Behind a small motor, one part has to clamp the bearings and carry the magnet of an angle sensor. Taking the rear bearing's rear face as zero, it presses on the inner ring only (5 mm bore, 7.6 mm outside; the shield starts at 8 mm) with about 500 N. The shaft ends 0.5 mm inside that face. It has a 3.4 mm mouth 1.7 mm deep, then an M3 thread down to 7.2 mm from its end. The magnet is a disc of 6 × 2.5 mm, to be glued on the axis with its outer face at 4.5 mm, 0.8 mm from the sensor chip. Four hexagon posts, 4.5 mm across flats, stand around it at 9.5 mm radius, and it must be tightened and undone between them with a hand tool. The field mustn't be disturbed. Quantity: 5,000 a year.

Brass leaves the magnet's field alone and cuts easily. Hexagon bar of 8 mm across flats brings the spanner faces with it, and leaves about 2 mm to the posts for a thin socket.

Nose, pilot and thread are turned in one chucking, so the part sits square and central. The 7 mm nose is 0.4 mm high; it touches the inner ring and lifts the hexagon off the shield. A 3.37 mm pilot fits the shaft's mouth with 0.03 mm of play, because an M3 thread alone would centre the magnet poorly. Behind it a 2.3 mm relief lets the thread run out. That is the weakest section, at 500/4.15 = 120 MPa. The thread is 3.8 mm long.

The magnet sits in a 6.1 mm pocket, 1.5 mm deep with its floor at 2 mm, so its face comes to 4.5 mm and 1 mm of it stands clear of the brass.

The model, in CadQuery:

```python
"""Magnet holder."""

import math

import cadquery as cq

LEAD_IN, EDGE_BREAK = 0.3, 0.2  # chamfers on the pocket's mouth and the thread's end, and on the pilot's end
ABUTMENT_D = 7  # of the nose, which touches the inner ring only
MOUTH_D = 3.4
MOUTH_PLAY = 0.03
SENSOR_MAGNET_D = 6
HOLDER_AF, HOLDER_NOSE, HOLDER_FLOOR, HOLDER_POCKET = 8, 0.4, 2, 1.5  # a hexagon for the spanner
STEM_D = 3
STEM_L = 6.5
STEM_PILOT_L = 1.7
RELIEF_D, RELIEF_W = 2.3, 1
POCKET_D = SENSOR_MAGNET_D + 0.1  # the magnet is sold to 0.05

top = HOLDER_FLOOR + HOLDER_POCKET
holder = (
    cq.Workplane("XY", origin=(0, 0, HOLDER_NOSE))
    .polygon(6, HOLDER_AF / math.cos(math.pi / 6))
    .extrude(top - HOLDER_NOSE)
    .faces("<Z").workplane()
    .circle(ABUTMENT_D / 2)
    .extrude(HOLDER_NOSE)
    .faces(">Z").workplane()
    .hole(POCKET_D, HOLDER_POCKET)
    .faces(">Z").edges("%CIRCLE")
    .chamfer(LEAD_IN)
)
stem = (
    cq.Workplane("XY")
    .circle((MOUTH_D - MOUTH_PLAY) / 2)
    .extrude(-STEM_PILOT_L)
    .faces("<Z").edges()
    .chamfer(EDGE_BREAK)
    .faces("<Z").workplane()
    .circle(RELIEF_D / 2)
    .extrude(RELIEF_W)
    .faces("<Z").workplane()
    .circle(STEM_D / 2)
    .extrude(STEM_L - STEM_PILOT_L - RELIEF_W)
    .faces("<Z").edges()
    .chamfer(LEAD_IN)
)

result = holder.union(stem)
```
